A moulded tray on a sorting robot needs a metal backbone that hinges and takes the lifting push. Datum: z = 0 is the plane of the tray's screw seats, z up into the tray; y runs toward the tray's lip, x along the hinge.

- Tray: M5 screws at x = ±100, y = 80 and 200.
- Hinge: 8 mm pins at y = 202.8, z = −33, in forks 6.5 mm wide centred at x = ±182. Flanged bushes, 10 mm outside, 5.5 long, with a 1 mm flange on the outer side.
- A 40 x 15 tube lies below along x at y = 170, 340 long, held by 4 mm blind rivets at x = ±50 and ±160, y = 159 and 181. The lifting bracket is screwed to the tube from above, at x = −103 and −69.

The bracket pushes up with 500 N, and at full tilt can pull down as hard; a hinge pin sees up to 450 N. The tray holds 15 kg. Indoors, 4,000 a year.

The hinges sit at the plate's edges, 33 mm below it, so lugs can be bent down from the same sheet as the plate. That gives one laser-cut and bent piece with no welding. Aluminium 5052-H32, 3 mm thick, bends well and keeps the tipped mass low.

Each lug is 18 mm wide round its 10 mm bush bore and widens to 26 at the bend. Where the widening ends, 12 mm down, 450 N acts on a lever of at most 21 mm: 9.5 N m on an 18 x 3 mm section with broken edges, or 59 MPa, against a yield of 190.

The tube carries the push across to both lugs. In front of it, over the bracket, an edge 172 mm long is bent down 15 mm to stiffen the plate. Holes of 10.5 mm let the bracket's screws through from above. The plate narrows toward the back, where it only has to reach two tray screws, and a 120 x 50 mm window saves mass.

Sharp edges under a tipped tray can cut a hand, so the cut edges of the plate, its window, the lugs and the bent-down edge are broken by 0.3 mm on both faces of the sheet. Save for the lead-ins of the two bush bores, the holes stay square: nuts, rivets, bushes and the tube fill or cover them, and a self-clinching nut needs a square hole to grip well.

The model, in CadQuery:

```python
"""Carrier."""

import math
import cadquery as cq

BOTH = (-1, 1)
CLINCH_HOLE = {3: 4.2, 4: 5.4, 5: 6.4}  # self-clinching nuts and standoffs
THICK = 3


def sin(angle):
    return math.sin(math.radians(angle))


def cos(angle):
    return math.cos(math.radians(angle))


LENGTH, WIDTH = 474, 368
LINK_X = (-54, -118)
LINK_MIDDLE = sum(LINK_X) / 2
KNEE_Y, KNEE_Z, TRAY_SLOPE = -120, 150, 9.5
FLOOR = cq.Plane((0, KNEE_Y, KNEE_Z), (1, 0, 0), (0, -sin(TRAY_SLOPE), cos(TRAY_SLOPE)))
TRAY_SCREWS = [(i * 100, 140 + j * 60) for i in BOTH for j in BOTH]  # M5 on 200 x 120
DIMPLE_H = 3
POST_X = 182
HINGE = (86, 148)
BUSH_OD = 10
BUSH_L = 5.5
BUSH_T = 1
CARRIER = cq.Plane(FLOOR.origin - FLOOR.zDir * DIMPLE_H, FLOOR.xDir, FLOOR.zDir)
LUG = CARRIER.toLocalCoords(cq.Vector(0, *HINGE))
LUG_W, LUG_OUT = 18, POST_X + BUSH_L / 2 - BUSH_T
LUG_ROOT, LUG_GUSSET = 26, (7, 12)  # width in the bend, close under the tray, and the depths between which it narrows
CARRIER_BACK, CARRIER_BACK_HALF, CARRIER_WAIST, CARRIER_FRONT = 66, 116, 148, 217
CARRIER_WINDOW, CARRIER_WINDOW_Y = (120, 50, 10), 108
CARRIER_HALF, LUG_BACK = LUG_OUT - 2 * THICK - 2, LUG.y + LUG_W / 2 - LUG_ROOT
CARRIER_CORNER_R, CARRIER_EDGE = 3, 0.3  # the cut edges that a hand can meet are broken so much
APRON_HALF, APRON_H, APRON_SLANT = 86, 15, 14
APRON_Y = CARRIER_FRONT + 2 + 1.5 * THICK
TUBE_Y = 170
RIVET_HOLE, RIVETS = 4.1, [(i * x, j * 11) for x in (50, 160) for i in BOTH for j in BOTH]
LEAD_IN = 0.5
EAR_SCREWS = [(i * 17, 0) for i in BOTH]
EAR_ACCESS = 10.5


def moved(points, origin, way=1):
    return [(origin[0] + way * x, origin[1] + way * y) for x, y in points]


def channel(width, height, thickness):
    """A U that hangs from its web; the sizes are outside sizes."""
    x, t = width / 2, thickness
    return (
        cq.Workplane("XZ", origin=(0, LUG_BACK, 0))
        .moveTo(-x, -height)
        .lineTo(-x, -2 * t)
        .tangentArcPoint((2 * t, 2 * t))
        .lineTo(x - 2 * t, 0)
        .tangentArcPoint((2 * t, -2 * t))
        .lineTo(x, -height)
        .lineTo(x - t, -height)
        .lineTo(x - t, -2 * t)
        .tangentArcPoint((-t, t))
        .lineTo(2 * t - x, -t)
        .tangentArcPoint((-t, -t))
        .lineTo(t - x, -height)
        .close()
    )


def countersink(d, lead=LEAD_IN):
    """The lead-in of a bore that runs down from z = 0."""
    return cq.Solid.makeCone(d / 2, d / 2 + lead, lead, pnt=cq.Vector(0, 0, -lead))


lug_side = (
    cq.Workplane("YZ")
    .moveTo(LUG.y + LUG_W / 2, 0)
    .lineTo(LUG_BACK, 0)
    .lineTo(LUG_BACK, -LUG_GUSSET[0])
    .lineTo(LUG.y - LUG_W / 2, -LUG_GUSSET[1])
    .lineTo(LUG.y - LUG_W / 2, LUG.z)
    .threePointArc((LUG.y, LUG.z - LUG_W / 2), (LUG.y + LUG_W / 2, LUG.z))
    .close()
    .moveTo(LUG.y, LUG.z)
    .circle(BUSH_OD / 2)
    .extrude(LENGTH, both=True)
)
lugs = channel(2 * LUG_OUT, LUG_W - LUG.z, THICK).extrude(-LUG_ROOT).intersect(lug_side)

# stiffens the plate over the lifting bracket
apron = (
    cq.Workplane("YZ", origin=(LINK_MIDDLE, 0, 0))
    .moveTo(CARRIER_FRONT - THICK, 0)
    .lineTo(APRON_Y - 1.5 * THICK, 0)
    .tangentArcPoint((2 * THICK, -2 * THICK))
    .lineTo(APRON_Y + THICK / 2, -APRON_H)
    .lineTo(APRON_Y - THICK / 2, -APRON_H)
    .lineTo(APRON_Y - THICK / 2, -2 * THICK)
    .tangentArcPoint((-THICK, THICK))
    .lineTo(CARRIER_FRONT - THICK, -THICK)
    .close()
    .extrude(APRON_HALF, both=True)
)
for i in BOTH:
    end = LINK_MIDDLE + i * APRON_HALF
    apron = apron.cut(
        cq.Workplane("XZ")
        .polyline([(end, -APRON_H), (end, -2 * THICK - 1), (end - i * APRON_SLANT, -APRON_H)])
        .close()
        .extrude(-WIDTH)
    )

half = [(CARRIER_BACK_HALF, CARRIER_BACK), (CARRIER_HALF, CARRIER_WAIST), (CARRIER_HALF, CARRIER_FRONT)]
window = (
    cq.Workplane("XY", origin=(0, CARRIER_WINDOW_Y, 0))
    .rect(*CARRIER_WINDOW[:2])
    .extrude(-THICK)
    .edges("|Z")
    .fillet(CARRIER_WINDOW[2])
)
plate = (
    cq.Workplane("XY")
    .polyline(half + [(-x, y) for x, y in half[::-1]])
    .close()
    .extrude(-THICK)
    .edges("|Z")
    .fillet(CARRIER_CORNER_R)
    .cut(window)
)
carrier = plate.union(lugs).union(apron)

# All cut edges but the bush bores' and the short corners across the sheet; the holes come later and stay square
UNBROKEN = (THICK, LUG_ROOT, 2 * APRON_HALF)  # lengths of the corners across the sheet and of the bend lines
carrier = (
    carrier.edges()
    .filter(lambda e: not e.IsClosed() and all(abs(e.Length() - length) > 0.01 for length in UNBROKEN))
    .chamfer(CARRIER_EDGE)
)

for points, d in (
    (TRAY_SCREWS, CLINCH_HOLE[5]),
    (moved(RIVETS, (0, TUBE_Y)), RIVET_HOLE),
    (moved(EAR_SCREWS, (LINK_MIDDLE, TUBE_Y)), EAR_ACCESS),
):
    carrier = carrier.cut(cq.Workplane("XY").pushPoints(points).circle(d / 2).extrude(THICK, both=True))
for i in BOTH:
    outside = cq.Plane((i * LUG_OUT, LUG.y, LUG.z), (0, 1, 0), (i, 0, 0))
    carrier = carrier.cut(cq.Workplane(obj=countersink(BUSH_OD).moved(cq.Location(outside))))

result = carrier
```
